- Seals a cast cover on the flat left cheek of a robot's wrist against wash water and oil (IP65).
- Datum: the wrist's tilt axis on the cheek; x forward, y up.
- Cover and cheek share one outline: 216 high, a half round of R108 about the axis in front, straight back to x −402, rear corners R70. The cover's rim is 6 wide.
- Six posts stand inside the rim at (52, ±58), (−120, ±72) and (−255, ±72). Each is 14 across and ends in a foot 9 across that bears on the cheek. M5 screws run through them, and water can follow a screw down to its foot.
- The feet hold the rim 2 off the cheek. As both pieces bend, the gap varies from 1.8 to 2.2. The rear end lies 147 beyond the last screws, so little force is available there.
- 200 a year; renewed when the cover has been off.

The gap varies by 0.4 and the rear end is barely pressed, so a solid rubber sheet would push the cover up or leak. I take a closed-cell NBR sponge 3 thick. Between 1.8 and 2.2 it is squeezed by 40 to 27%, with little force.

A band 6.5 wide follows the rim. Its outer edge lies 0.5 inside the seam, so the squeezed sponge doesn't bulge out.

Water that runs down a screw arrives at a foot inside the band. So each post gets an ear, 16 wide, which surrounds the foot and joins the band. A 9 mm hole lets the foot through to bear on the cheek, with 3.5 of sponge round it, 2.5 of which lies under the post. The ears also hold the gasket on the cover's feet while the cover goes on, but behind the last two some 420 of limp band would sag from under the rim. So the sponge has a self-adhesive back, and is stuck to the cover's rim first.

It is cut flat from sheet by a plotter's knife, in one piece without joints, and needs no die. A laser must not be used: most NBR sponge is blended with PVC, which gives off hydrogen chloride as it burns.

The part in FreeCAD (millimetres):

```python
"""Left gasket."""

import math
import FreeCAD as App
import Part
from FreeCAD import Vector

FORK_R = 108
FORK_REAR = -402
FORK_CORNER = 70
COVER_WALL = 6
COVER_GASKET = 3
COVER_FOOT = 9
GASKET_BULGE = 0.5
NEAR_POSTS = [(x, y) for x, high in ((52, 58), (-120, 72), (-255, 72)) for y in (-high, high)]
UP = Vector(0, 0, COVER_GASKET)


def cheek_outline(rear, inset=0):
    r, corner = FORK_R - inset, FORK_CORNER - inset
    back = rear + inset
    x, y = back + corner, r - corner
    diagonal = corner * math.sqrt(0.5)
    edges = [
        Part.Arc(Vector(0, -r, 0), Vector(r, 0, 0), Vector(0, r, 0)),
        Part.LineSegment(Vector(0, r, 0), Vector(x, r, 0)),
        Part.Arc(Vector(x, r, 0), Vector(x - diagonal, y + diagonal, 0), Vector(back, y, 0)),
        Part.LineSegment(Vector(back, y, 0), Vector(back, -y, 0)),
        Part.Arc(Vector(back, -y, 0), Vector(x - diagonal, -y - diagonal, 0), Vector(x, -r, 0)),
        Part.LineSegment(Vector(x, -r, 0), Vector(0, -r, 0)),
    ]
    return Part.Face(Part.Wire([e.toShape() for e in edges]))


def post_pad(x, y):
    """The pad round a post, running out past the rim."""
    r = (COVER_FOOT + 2 * COVER_GASKET + 1) / 2
    end = y + math.copysign(60, y)
    tip = Part.Arc(Vector(x - r, y, 0), Vector(x, y - math.copysign(r, y), 0), Vector(x + r, y, 0))
    sides = Part.makePolygon([Vector(x + r, y, 0), Vector(x + r, end, 0), Vector(x - r, end, 0), Vector(x - r, y, 0)])
    return Part.Face(Part.Wire([tip.toShape()] + sides.Edges)).extrude(UP)


rear = FORK_REAR
posts = NEAR_POSTS

opening = cheek_outline(rear, COVER_WALL + 1).extrude(UP)
for x, y in posts:
    opening = opening.cut(post_pad(x, y))

gasket = cheek_outline(rear, GASKET_BULGE).extrude(UP).cut(opening)
for x, y in posts:
    gasket = gasket.cut(Part.makeCylinder(COVER_FOOT / 2, COVER_GASKET, Vector(x, y, 0)))

result = gasket
Part.show(result)
```
